- Dark ring that closes the gap between two round covers of an indoor robot and keeps splashes out.
- Datum: the robot's axis, at the lower cover's top edge; z up; mm.
- Lower cover: outside radius 254, inside 251, ends at z 0.
- Upper cover: same radii, begins at z 15.5. It hangs on the frame and must not rest on the ring.
- Both covers are in front and rear halves, which the ring should help to line up.
- Brackets inside the lower cover reach up to z −14.
- At the front the lower cover's wall is dented inward for a camera, to radius 248.5. The dent's top slopes up from z −6.6 there to z −5.9 at the wall, with a radius of 1.5 in that corner.
- No load but knocks from chairs. Wiped with detergent.
- The ring goes on from above before the upper cover is fitted.
- 2,000 a year.

Nothing holds the ring but the two covers, so it is shaped to be trapped between them. It is one ABS moulding: a hoop with a lip standing about 6 mm inside each cover, 0.3 mm clear of its wall. Being whole, it bridges the seams of both covers.

The visible part is 15 mm high. It rests on the lower cover and stops 0.5 mm short of the upper one, which therefore stays free. Its face lies at radius 252.5, 1.5 mm back from the covers, so a small step between them is hard to see.

The hoop is 4 mm thick in the middle and about 2 mm at the lips, whose ends are bevelled to lead into the covers. The mould parts at half height, and all faces lean away from that line. The lower lip ends at z −6, well above the brackets but less than 0.2 mm above the camera's dent, and it touches the dent when the ring sits forward by its 0.3 mm of play. Mouldings vary by more than that, so the ring could stand on the dent and not on the cover's edge. BAND_LIP must come down from 6 to 5, which leaves 1 mm there even with the ring forward.

CAD program (FreeCAD, mm):

```python
"""Band. A hoop whose two lips stand inside the drum (the lower cover) and the shoulder (the upper one). z = 0 is its half height, 7.5 above the drum's top edge."""

import FreeCAD as App
import Part
from FreeCAD import Vector

R = 254  # outside of both covers
WALL = 3
DRUM_TOP = 360
BAND_TOP, BAND_R, BAND_LIP = 375, 252.5, 6


def turned(profile):
    """A body of revolution about z from (r, z) points."""
    points = [Vector(0, r, z) for r, z in profile]
    face = Part.Face(Part.makePolygon(points + points[:1]))
    return face.revolve(Vector(0, 0, 0), Vector(0, 0, 1), 360)


high, lip = (BAND_TOP - DRUM_TOP) / 2, R - WALL - 0.3
upper = [(BAND_R, 0), (BAND_R - 0.2, high), (lip, high), (lip - 0.1, high + BAND_LIP - 1), (lip - 0.7, high + BAND_LIP), (lip - 1.9, high + BAND_LIP), (lip - 2.2, 0)]

result = turned(upper + [(r, -z) for r, z in upper[-2:0:-1]])
Part.show(result)
```
